Lever of a pneumatic clamp. Datum: pivot, clamp shut; x outward, y up.

- Pivot: two flanged bushes, 55 mm outside, flange 2.5 mm with a root radius up to 2.5 mm; 55.4 mm between the spacers.
- Roller, 47 mm across and 24 mm wide: centre at (−80, −216.5), rising 82.5 mm to open. It is driven down with 1,963 N.
- Jaw: socket 42.1 x 50.1 mm, 24 mm deep, from x = 31, mouth at y = 89; M8 screw at x = 43.
- Grip at y = 114: at least 18 kN over the last 1.5 mm, a tenth lost to friction, 21.2 kN at most. The jaw retreats 20 mm or more and never locks.
- If stuck, the yoke must lift it. The yoke's top is 19 mm above the roller's centre.
- A fixed plate edge at x = −54, y = 42 to 64, limits overtravel.
- Hood: two M6, 32 mm apart, at x = 104, y = 77.
- 600 a year.

The grip needs high force over a short way and the approach needs travel, so the cam has two slopes. A 9.5° ramp, 18 mm long, gives 1,963 / sin 9.5° = 11.9 kN on a 227 mm lever. That is 23.7 kN at the jaw, and 20.1 kN at the ramp's top, before friction. A 32.5° flank gives the rest of the 12° swing, 23 mm at the jaw.

Roller contact reaches about 900 MPa, so I choose 42CrMo4 with the cam induction hardened and ground. The blank is flame cut from plate and milled all round to 50 mm thickness. The tail's thinnest section is 36 mm deep and sees about 80 MPa.

A forked horn reaches over the yoke, with a 26 mm gap for the roller to pass. A lug stops 0.5 mm short of the fixed plate. Both mouths of the hub have 2.5 mm chamfers, so the bush flanges seat flat. The post for the jaw is 42 x 50 mm.

CAD program (CadQuery, mm):

```python
"""Arm. About its pivot, which is Z."""

from math import acos, atan2, cos, degrees, hypot, radians, sin, tan
import cadquery as cq

PITCH = {3: 0.5, 5: 0.8, 6: 1, 8: 1.25, 10: 1.5, 12: 1.75, 14: 2}  # ISO 261 coarse threads
lead = 0.5  # chamfer on mouths and edges
pivot_x, pivot_z = 125, 271.5
stroke = 82.5
yoke_z, roller_x, roller_d = 55, 45, 47  # with the jaws shut
ramp_angle, ramp_l, ramp_run_on, cam_r, flank_angle = 9.5, 18, 8, 40, 32.5  # angles from the upright
horn_play, horn_t, horn_xs, horn_r = 1, 11, (19, 77), 3  # over the yoke, with the jaws open
horn_gap, horn_floor, horn_ys = 26, -36, (-140, -100)  # the roller passes between the horn's two prongs; from the pivot
lug_gap, lug_ys, lug_r = 0.5, (42, 50), 3  # a lug meets the top plate if a shut jaw is pushed further in by hand
inner_y = 71
shoe_h = 38
yoke_half = shoe_h / 2
arm_t = 50
hub_r = 42
bush_d = 55
bush_r = 2.5  # largest radius under the flange of an ISO 3547 bush, which the chamfers of the hub clear
jaw_y = 89
jaw_screw_x = 43
tip_x = 31
tip_w = 42
tip_y = 113
tip_relief = 10
neck_y, neck_r = 82.5, 10
shoulder_x, shoulder_top, shoulder_bottom = 104, 84, 68.5
throat, tail_back, nape_x = [(75, 50.5), (hub_r, 0)], [(30, -55), (14, -150)], -6.5
heel_x, heel_r, toe_r, hollow_r = -20, 15, 2, 19
hood_bolt_y, hood_bolt_z, hood_thread, tip_thread = 16, 348.5, 9, 18


def tapped(body, on, spots, d, depth):
    """Blind threads with a chamfered mouth, sunk from a workplane; the core hole goes three pitches further."""
    return (
        body.copyWorkplane(on)
        .pushPoints(spots)
        .cskHole(d, d + 2 * lead, 90, depth)
        .pushPoints(spots)
        .hole(d - PITCH[d], depth + 3 * PITCH[d])
    )


def toward(point, angle, length):
    """So far on from the point, at an angle outward from the upright."""
    return (point[0] + length * sin(radians(angle)), point[1] + length * cos(radians(angle)))


def turned(x, y, angle):
    """The point turned about the pivot."""
    a = radians(angle)
    return (x * cos(a) - y * sin(a), x * sin(a) + y * cos(a))


def as_shut(x, z):
    """Where a point of the open arm lies in its outline."""
    return turned(x - pivot_x, z - pivot_z, swing)


roller_shut, roller_open = ((roller_x - pivot_x, yoke_z + rise - pivot_z) for rise in (0, stroke))
cam_shut = toward(roller_shut, ramp_angle + 90, roller_d / 2)  # where the roller bears at the stop
cam_toe = toward(cam_shut, ramp_angle, -ramp_run_on)
cam_knee = toward(cam_shut, ramp_angle, ramp_l + cam_r * tan(radians(flank_angle - ramp_angle) / 2))
flank_from_pivot = cam_knee[0] * cos(radians(flank_angle)) - cam_knee[1] * sin(radians(flank_angle)) - roller_d / 2
swing = -degrees(acos(flank_from_pivot / hypot(*roller_open)) + atan2(roller_open[1], roller_open[0])) - flank_angle  # 12 degrees
horn_z = yoke_z + stroke + yoke_half + horn_play
knee_z = pivot_z + turned(*cam_knee, -swing)[1]  # with the jaws open
cam_hollow = toward(cam_knee, flank_angle, (horn_z - knee_z) / cos(radians(flank_angle + swing)))


def arm_outline():
    neck, nape, heel, relief_from = (tip_x, neck_y), (nape_x, lug_ys[1]), (heel_x, cam_toe[1]), (tip_x + tip_w, jaw_y - 1)
    relief_mid = (relief_from[0] + tip_relief, relief_from[1] - tip_relief)
    relief_to = (relief_from[0] + 2 * tip_relief, relief_from[1])
    horn_tip, horn_root = [as_shut(horn_xs[0], z) for z in (horn_z, horn_z + horn_t)], as_shut(horn_xs[1], horn_z + horn_t)
    lug = [(inner_y + lug_gap - pivot_x, y) for y in lug_ys]
    wire = (
        cq.Workplane()
        .polyline([nape, neck, (tip_x, tip_y), (tip_x + tip_w, tip_y), relief_from])
        .threePointArc(relief_mid, relief_to)
        .polyline([(shoulder_x, shoulder_top), (shoulder_x, shoulder_bottom), *throat, *tail_back, heel,
                   cam_toe, cam_knee, cam_hollow, *horn_tip, horn_root, *lug], includeCurrent=True)
        .close()
        .val()
    )
    outline = cq.Sketch().face(wire)
    for spots, r in (([neck, horn_root], neck_r), (throat + tail_back, hub_r), ([heel], heel_r), ([cam_toe], toe_r), ([cam_knee], cam_r),
                     ([cam_hollow, nape], hollow_r), (horn_tip, horn_r), (lug, lug_r)):
        for x, y in spots:
            outline.reset().vertices(cq.selectors.NearestToPointSelector((x, y, 0))).fillet(r)
    return outline.reset().vertices(">Y").chamfer(1).reset()


arm = (
    cq.Workplane(origin=(0, 0, -arm_t / 2))
    .placeSketch(arm_outline())
    .extrude(arm_t)
    .faces(">Z")
    .workplane(origin=(0, 0, 0))
    .hole(bush_d)
)
arm = arm.edges("%CIRCLE").filter(lambda e: abs(e.radius() - bush_d / 2) < 1e-4).chamfer(bush_r)

horn_slot = (
    cq.Workplane("YZ", origin=(horn_floor, 0, 0))
    .center(sum(horn_ys) / 2, 0)
    .rect(horn_ys[1] - horn_ys[0], horn_gap)
    .extrude(-pivot_x)
)
arm = arm.cut(horn_slot)

arm = tapped(arm, cq.Workplane("ZX", origin=(0, tip_y, 0)), [(0, jaw_screw_x)], 8, tip_thread)
arm = tapped(arm, cq.Workplane("YZ", origin=(shoulder_x, 0, 0)),
             [(hood_bolt_z - pivot_z, s * hood_bolt_y) for s in (-1, 1)], 6, hood_thread)

result = arm
```
